A 40 mm air piston is built from two identical halves, clamped face to face on its rod. Design the half. Datum: the joint plane, z outwards.

- Rod: seat 7.96 mm. An 11.95 mm shoulder, with a 0.4 mm corner radius, bears at z = 5 on one half; a 16 mm washer bears on the other. The clamp is 8.8 kN.
- Shared between the halves, centred on the joint: a ring magnet 34 x 22 x 2.5 mm, a split guide band 36 mm inside and 3 mm wide, and an O-ring 8 x 1.5 round the rod.
- On the outer side a polyurethane ring is moulded on, lip and buffer in one, up to z = 7.5. It must be held mechanically.

Switches outside the cylinder sense the magnet. Pressure is up to 10 bar from either side, and the buffer takes 5 kN at each stop. -20 to 80 °C. 20,000 halves a year.

Steel would draw the magnet's field away from the switches, so the disc is 6061-T6, turned, with the magnet's recess milled.

Reading outwards from the joint:
- **Bore:** a 1.45 mm chamfer. Two of them form a vee that the O-ring fills to about 84%.
- **Magnet recess:** 21.9 to 34.2 mm, 1.3 mm deep. Two make 2.6 mm for the 2.5 mm magnet and shut it in.
- **Rim:** 36 mm for 1.6 mm, so the pair gives the 3 mm band 0.2 mm of side play.
- **Flange:** 37.6 mm, 1.1 mm thick. It keeps the band in and backs the seal against pressure.
- **Key groove:** 29 mm, under a 31.4 mm bead. The polyurethane flows in and is locked without relying on adhesion.

The hub is 5 mm thick. The rod's shoulder presses on π/4 · (11.95² − 8.76²) = 52 mm², or 170 MPa, below the alloy's yield of about 275. At the stop on the washer's side the rod adds up to 3.9 kN through the same face, which is the buffer's 5 kN less the 1.1 kN of air that presses on the piston itself: 12.7 kN, or about 245 MPa, still just below.

The model, in build123d:

```python
"""Piston disc."""

from build123d import *

LEAD_IN = 0.3
ROD_THREAD_D = 8  # the disc's bore: it fits the rod's seat and lets the rod's M8 thread through
DISC_T = 5
HUB_D = 21.9
MAGNET_RECESS_D = 34.2
MAGNET_RECESS_DEPTH = 1.3
BAND_SEAT_D = 36  # the band rides on the discs' rims, which shut the magnet in
BAND_SEAT_H = 1.6
BACKING_D = 37.6  # this flange carries the air's load on the seal and keeps the band in
BACKING_TOP = 2.7
KEY_GROOVE_D = 29
KEY_GROOVE_TOP = 3.6
KEY_BEAD_D = 31.4
RING_VEE = 1.45  # two of these chamfers make the O-ring's groove


def half_section(points):
    """A closed half section (radius, height), to be revolved about Z."""
    with BuildSketch(Plane.XZ) as section:
        Polygon(*points, align=None)
    return section.sketch


bore, hub, rim, backing, groove, bead = (d / 2 for d in (ROD_THREAD_D, HUB_D, BAND_SEAT_D, BACKING_D, KEY_GROOVE_D, KEY_BEAD_D))
recess = MAGNET_RECESS_D / 2
with BuildPart() as disc:
    revolve(half_section([(bore, RING_VEE), (bore + RING_VEE, 0), (rim - LEAD_IN, 0), (rim, LEAD_IN), (rim, BAND_SEAT_H),
                          (backing, BAND_SEAT_H), (backing, BACKING_TOP), (groove, BACKING_TOP), (groove, KEY_GROOVE_TOP),
                          (bead, KEY_GROOVE_TOP), (bead, DISC_T), (bore + LEAD_IN, DISC_T), (bore, DISC_T - LEAD_IN)]), Axis.Z)
    revolve(half_section([(hub - LEAD_IN, 0), (recess, 0), (recess, MAGNET_RECESS_DEPTH), (hub, MAGNET_RECESS_DEPTH), (hub, LEAD_IN)]),
            Axis.Z, mode=Mode.SUBTRACT)

result = disc.part
```
